Background: the gold top of a round floor robot is split into panels. This one fills the left side, between a hinged lid and the rim. Coordinates start at the robot's centre on the floor, x left, y rear, z up.

Requirements:
- Lies on a PC-ABS deck at z = 71.5 and ends flush at z = 76; it stays there for good.
- Inner seam, shared with the lid: a curve through (110.4, -57), (96.2, 8.7), (92.4, 56), (99, 85.5) and (119, 102). Front seam: y = -56.5. Both gaps are 0.6 mm.
- The rim has an inner radius of 156.6 and can shift by 3 mm; never touch it.
- The 3 mm thick deck offers a 3.15 mm round hole at (135, -30) and a 3.15 x 5 mm slot at (118, 72) that points at the hole.
- The lid's 3 mm hinge pin enters from the seam at y = -46.5, z = 71.5, as far as x = 118. It lies in a slot in the deck that is open at the top, and only this panel keeps it from lifting out. Beside it the deck rises to z = 73.3 over x = 111.7 to 120.7, y = -51.5 to -41.5.
- It must look like the lid. 60,000 a year.

The seams need a clean edge and the colour has to match the lid, so this is an ABS moulding, painted gold.

The panel is a 2.5 mm skin with a bevelled edge. A 1.5 mm skirt and four 1.2 mm ribs set its height on the deck. Its outer radius is 153 mm, 3.6 mm from the rim, so the rim can shift by 3 mm without touching.

Two 3 mm pegs place it. The front one fits the round hole and fixes the position; the rear one stands in the slot and only stops the panel from turning. ABS and the deck's PC-ABS shrink differently over the 103 mm between the pegs, and the slot takes up that difference. The pegs have tapered tips, and glue holds the panel down. Solid pegs would be 3 mm thick behind a 2.5 mm skin, where about 1.5 mm is the limit, and would leave sink marks in the gold face. So each peg has a 1.2 mm hole from its tip up to the underside of the skin, which leaves it a wall of about 0.9 mm. The hole widens to 1.3 mm at the tip, so that the mould's core pin draws out.

Near the front corner the skirt is cut away over 16 x 18 mm, so the panel bridges the lid's hinge pin and, 0.5 mm above it, keeps it in its slot. The deck's raised part fits in the hollow under the skin.

The model, in build123d:

```python
"""Left panel."""

from build123d import *

OUTER_R, TOP = 170, 76
GOLD_R, GOLD_T, GOLD_EDGE, GOLD_GAP = 153, 2.5, 0.8, 0.6
SEAM_Y = -56.5  # the straight seam across the top
WAIST = (110.4, -57), (96.2, 8.7), (92.4, 56), (99, 85.5), (119, 102)  # the seam between lid and side panel
RIB = 1.5
DRAFT = 1
DECK_LOW = 68.5
DECK_TOP = 71.5
SIDE_PEGS = ((135, -30), (118, 72))
PEG_D = 3
PEG_CORE = 1.2  # the hole in each peg, at the skin
GOLD_UNDER = TOP - GOLD_T
HERE = ((0, 0),)
CUT = Mode.SUBTRACT


def oblong(w, d, r=0, at=(0, 0)):
    with BuildSketch() as outline:
        with Locations(at):
            RectangleRounded(w, d, r) if r else Rectangle(w, d)
    return outline.sketch


def figure(*points):
    """A polygon; a third number at a corner is its radius."""
    with BuildSketch() as outline:
        Polygon(*[corner[:2] for corner in points], align=None)
        for x, y, r in [corner for corner in points if len(corner) == 3]:
            fillet(outline.vertices().sort_by_distance((x, y, 0))[0], r)
    return outline.sketch


def raised(outline, root, tip, spots=HERE, draft=DRAFT, mode=Mode.ADD, tip_r=0):
    """An outline at height root, extruded to tip and narrowing by the draft on its way; tip_r rounds the edges at its tip."""
    way = Vector(0, 0, tip - root)
    bodies = [Solid.extrude(Pos(0, 0, root) * face, way) for face in outline.faces()]
    if draft:
        neutral = Plane((0, 0, root), z_dir=way)
        bodies = [body.draft([face for face in body.faces() if abs(face.normal_at().Z) < 0.5], neutral, draft) for body in bodies]
    if tip_r:
        bodies = [body.fillet(tip_r, body.faces().sort_by(Axis((0, 0, 0), way))[-1].edges()) for body in bodies]
    with Locations(*spots):
        add(bodies, mode=mode)


def plate(outline, low, high, spots=HERE, mode=Mode.ADD):
    raised(outline, low, high, spots, 0, mode)


def turned(profile, spots=HERE, mode=Mode.ADD, arc=360):
    """A profile of (radius, height) revolved at each spot; less than a full turn is centred on -y."""
    half = (Plane.XZ if arc == 360 else Plane.XZ.rotated((0, 0, -90 - arc / 2))) * figure(*profile)
    body = revolve(half.faces(), Axis.Z, arc, mode=Mode.PRIVATE)
    with Locations(*spots):
        add(body, mode=mode)


def waist_line(shift):
    """The curved seam on the left, moved sideways by shift."""
    points = [(x + shift, y) for x, y in WAIST[:3]] + [(WAIST[3][0] + shift, WAIST[3][1] - shift / 2), (WAIST[4][0], WAIST[4][1] - shift)]
    with BuildLine() as seam:
        flank = ThreePointArc(*points[:3])
        knee = TangentArc(points[2], points[3], tangent=flank % 1)
        TangentArc(points[3], points[4], tangent=knee % 1)
        Polyline(points[4], (OUTER_R, points[4][1]), (OUTER_R, points[0][1]), points[0])
    return Face(seam.wire())


def gold_outline(which):
    front = which == "front"
    with BuildSketch() as outline:
        Circle(GOLD_R)
        with Locations((0, SEAM_Y + (-GOLD_GAP if front else GOLD_GAP) / 2)):
            Rectangle(4 * GOLD_R, 2 * GOLD_R, align=(Align.CENTER, Align.MAX if front else Align.MIN), mode=Mode.INTERSECT)
        if which == "side":
            add(waist_line(GOLD_GAP / 2), mode=Mode.INTERSECT)
        if which == "lid":
            wing = waist_line(-GOLD_GAP / 2)
            add([wing, wing.mirror(Plane.YZ)], mode=CUT)
    return outline.sketch


def gold_shell(which, ribs):
    """A gold panel: a bevelled plate with a skirt and ribs that stand on the deck."""
    outline = gold_outline(which)
    with BuildSketch() as hollow:
        add(outline)
        offset(amount=-RIB, kind=Kind.INTERSECTION)
        for rib in ribs:
            add(rib, mode=CUT)
    with BuildPart() as shell:
        plate(outline, DECK_TOP, TOP)
        top = shell.faces().sort_by(Axis.Z)[-1]
        chamfer(top.edges(), GOLD_EDGE, 2 * GOLD_EDGE, reference=top)
        plate(hollow.sketch, DECK_TOP, GOLD_UNDER, mode=CUT)
    return shell.part


def pegs(spots):
    """Hollow up to the skin, so that they leave no sink marks in it."""
    turned([(PEG_CORE / 2, GOLD_UNDER), (PEG_D / 2, GOLD_UNDER), (PEG_D / 2, DECK_LOW + 0.4), (PEG_D / 2 - 0.4, DECK_LOW), (PEG_CORE / 2 + 0.05, DECK_LOW)], spots)


ribs = [oblong(80, 1.2, at=(125, y)) for y in (-38, -10, 18, 46)]
with BuildPart() as panel:
    add(gold_shell("side", ribs))
    plate(oblong(16, 18, at=(110, SEAM_Y + 7)), DECK_TOP, GOLD_UNDER, mode=CUT)  # bridges the lid's pin
    pegs(SIDE_PEGS)

result = panel.part
```
